We need a dark trim window for the front of a small floor robot, 100,000 a year. It sits in a recess in the robot's curved bumper, takes an occasional knock from furniture edges at about 0.2 m/s, and has no optical job.

Taking the recess's centre as datum, the recess is 46.4 mm wide, 11.9 mm high and 1 mm deep, with corners of 2.4 mm. Its floor is curved about an upright axis at a radius of 113.8 mm and leans back 0.7°. In the middle a 2.6 mm hole passes through the 1 mm of wall that remains, and there are 5 mm of free room behind that wall. The visible face must carry no moulding mark.

Polycarbonate suits a thin piece that furniture can hit, since it dents rather than cracks. It is injection moulded in black.

The outline is 46 by 11.5 mm with 2.2 mm corners, which leaves 0.2 mm all round to drop into the recess. The plate follows the recess's curve and lean. At 1.1 mm thick it stands 0.1 mm proud, so the recess's edge casts no deep shadow line.

The gate is the real problem, because neither the face nor the thin visible rim may show it. I put it on the tip of a peg in the middle of the back. The peg is 1.4 mm across at its tip and 2.4 mm long, so it passes through the wall and ends free inside. With about 0.6 mm of room round it in the 2.6 mm hole, it never decides where the window sits, and a rough gate stub does no harm. Glue on the recess's floor holds the plate.

The part in build123d (millimetres):

```python
"""Window. The origin lies on the robot's upright axis at floor level, 113.8 mm behind and 26 mm below the recess's centre; the front is toward -y."""

import math
from build123d import *

DRAFT = 0.7
BODY_R = 115
SKIRT_Z = 11
RIM_Z = 57
WINDOW, WINDOW_Z, WINDOW_CORNER = (46, 11.5), 26, 2.2
WINDOW_T, WINDOW_SUNK = 1.1, 1
WINDOW_PEG = (1.4, 2.4)
FAR = 300  # beyond the whole body
UP = (Align.CENTER, Align.CENTER, Align.MIN)
DOWN = (Align.CENTER, Align.CENTER, Align.MAX)
ADD, CUT, KEEP = Mode.ADD, Mode.SUBTRACT, Mode.INTERSECT


def lean(height, draft=DRAFT):
    """How far a drafted face leans over that height."""
    return abs(height) * math.tan(math.radians(draft))


def wall_r(z):
    return BODY_R - lean(z - SKIRT_Z)


def post(spots, d, z0, z1, mode=ADD, draft=DRAFT):
    """Drafted round posts or bores that are d across at z0."""
    with Locations(*[Location((x, y, z0), (0 if z1 > z0 else 180, 0, 0)) for x, y in spots]):
        return Cone(d / 2, d / 2 - lean(z1 - z0, draft), abs(z1 - z0), align=UP, mode=mode)


def window_prism(grow):
    with BuildPart() as part:
        with BuildSketch(Plane.XZ):
            with Locations((0, WINDOW_Z)):
                RectangleRounded(*[s + 2 * grow for s in WINDOW], WINDOW_CORNER + grow)
        extrude(amount=FAR / 2)
        post([(0, 0)], 2 * (BODY_R - WINDOW_SUNK), SKIRT_Z, RIM_Z, CUT)
    return part.part


WINDOW_BACK = Location((0, WINDOW_SUNK - wall_r(WINDOW_Z), WINDOW_Z), (-90, 0, 0))  # its z points into the body

with BuildPart() as window:
    add(window_prism(0))
    post([(0, 0)], 2 * (BODY_R - WINDOW_SUNK + WINDOW_T), SKIRT_Z, RIM_Z, KEEP)
    d, length = WINDOW_PEG
    with Locations(WINDOW_BACK * Pos(0, 0, length)):
        Cone(d / 2 + lean(length), d / 2, length + WINDOW_T / 2, align=DOWN)

result = window.part
```
